Cross support under a console's top and shelf, three to a panel, so 1,800 a year. The panel is 14 mm thick and stiff lengthwise but weak across.

Take the panel's underside as z 0, halfway between the two long rails. The rails are 410 mm apart. Each has a mortise, 25 mm wide and 16 deep, from z -6 to z -18, with 0.2 mm of play added both ways and its corners cleared for a square tenon. The rails' lower edges are at z -26, and the support shouldn't show below them. It may be glued to the panel.

The worst load is 125 N, spread along its length, and it should give no more than 1 mm or so. It goes in when the rails are pushed on to the panel, three joints at once, with glue on them.

Pine, 25 wide and 18 high, is enough. The moment is 125 x 0.41 / 8 = 6.4 Nm, or 4.7 MPa on the batten alone, and it sags 1.0 mm by itself. Glued to the panel along its whole length, the two bend as one and sag less. At 18 high it stays 8 mm above the rails' lower edges, out of sight from the side.

The stub tenons keep the full width and the lower 12 mm of the height, so the load bears down on the floor of the mortise. They are 15 long in a mortise of 16, which leaves room for glue.

Three joints have to start together, so the tenons' corners are bevelled 3 mm to lead them in. The rest is a sawn strip with a step routed at each end.

The model, in CadQuery:

```python
"""Batten. Its own underside is on z = 0 here, so the panel's underside is at z = 18."""

import cadquery as cq

DEPTH = 500
LEG_X = 45
SPAN_X = DEPTH - 2 * LEG_X
TENON_T = 12
BATTEN_W, BATTEN_H = 25, 18  # under the top and the shelf
STUB_L, LEAD_IN = 15, 3  # stub tenons, with bevelled tips
width = BATTEN_W
height = BATTEN_H
tenon_z = 0

tenons = (
    cq.Workplane("XY")
    .workplane(offset=tenon_z)
    .rect(SPAN_X + 2 * STUB_L, width)
    .extrude(TENON_T)
    .edges("|Z")
    .chamfer(LEAD_IN)
)

member = (
    cq.Workplane("XY")
    .box(SPAN_X, width, height, centered=(True, True, False))
    .union(tenons)
)

result = member
```
